A pump motor stands on a plastic floor above a basin of warm, damp air. Its shaft passes down through the floor, and the damp must not rise past it to the electrics.

- Motor face: flat, 62 mm across.
- It stands on four round feet moulded on the floor, 7.5 mm in diameter and 1.7 mm high, at ±18 mm in both directions from the shaft axis. The feet carry the motor; the seal must not lift it off them.
- Hole in the floor round the 8 mm shaft: 20 mm.
- Both faces stand still. Nothing may touch the shaft.
- Motor fixing screws pull the joint together.
- Quantity: 30,000 a year.

The gap to seal is 1.7 mm high and set by hard feet. A soft sheet that starts thicker fills it whatever the mouldings' tolerance. I use closed-cell foam of 2.5 mm, squeezed by 0.8 mm, about a third. That seals without holding the motor off its feet.

The disc is 66 mm across, 2 mm past the motor's face all round, so a slightly shifted pad still covers the joint. The centre hole is 20 mm, like the floor's, and stays 6 mm clear of the shaft. Four holes of 7.8 mm drop over the feet and locate the pad, so it needs no glue.

Everything is a plain outline in flat sheet. One stroke of a steel-rule die cuts it, with no mould to pay for.

The part in build123d (millimetres):

```python
"""Motor pad. Keeps the basin's damp air from rising round the pump motor's shaft."""

from build123d import *

PUMP_X, PUMP_Y = -70, 252
MOTOR_PAD_D, MOTOR_PAD_T, MOTOR_BOSS = 66, 2.5, (7.5, 1.7)  # boss: diameter, height; the foam is squeezed to that height
PUMP_MOTOR_SCREWS = [(PUMP_X + i * 18, PUMP_Y + j * 18) for i in (-1, 1) for j in (-1, 1)]
MOTOR_HOLES = [(PUMP_X, PUMP_Y, 20)] + [(x, y, 4.5) for x, y in PUMP_MOTOR_SCREWS]
PAD_HOLES = MOTOR_HOLES[:1] + [(x, y, MOTOR_BOSS[0] + 0.3) for x, y in PUMP_MOTOR_SCREWS]

with BuildPart() as pad:
    with BuildSketch():
        Circle(MOTOR_PAD_D / 2)
        for x, y, d in PAD_HOLES:
            with Locations((x - PUMP_X, y - PUMP_Y)):
                Circle(d / 2, mode=Mode.SUBTRACT)
    extrude(amount=MOTOR_PAD_T)

result = pad.part
```
